The rear end of a robot's sliding beam needs a closed cover, and this is its cheek, one on each side. The beam is a hollow section 120 mm wide and 150 high. On one flank a ledge runs to the beam's very end, with a step above it, together from 0 to 16 mm above the underside. A bent strip 2 mm thick closes top, rear and bottom between the two cheeks, and lies on the beam's top, where it is held. The cover may reach 200 mm behind the beam and must not hang below it. It carries no load but gets knocked. 240 cheeks are used a year.

A flat 2 mm plate of DC01, laser-cut, is enough for a cover, and it welds to the strip.

The top edge is at 152 mm, level with the strip that lies on the beam. It runs 38 mm forward over the beam's flank, which hides the joint. From there the front edge leans back to 3 mm behind the beam's end at the bottom, so that it passes behind the ledge and its step. Both cheeks can therefore be the same plate.

The rear reaches 178 mm and the lower edge stays 6 mm above the beam's underside. The corners have radii of 22, 50 and 50 mm, so the strip can be rolled round them and no sharp corner sticks out where people walk.

The part in CadQuery (millimetres):

```python
"""Tail side."""

import cadquery as cq

CAP_T = 2
TAIL = [(-38, 152), (72, 152, 22), (178, 92, 50), (178, 6, 50), (3, 6)]


def make_tail_side():
    side = cq.Workplane("YZ").polyline([p[:2] for p in TAIL]).close().extrude(CAP_T)
    for y, z, radius in (p for p in TAIL if len(p) == 3):
        corner = cq.selectors.NearestToPointSelector((CAP_T / 2, y, z))
        side = side.edges("|X").edges(corner).fillet(radius)
    return side


result = make_tail_side()
```
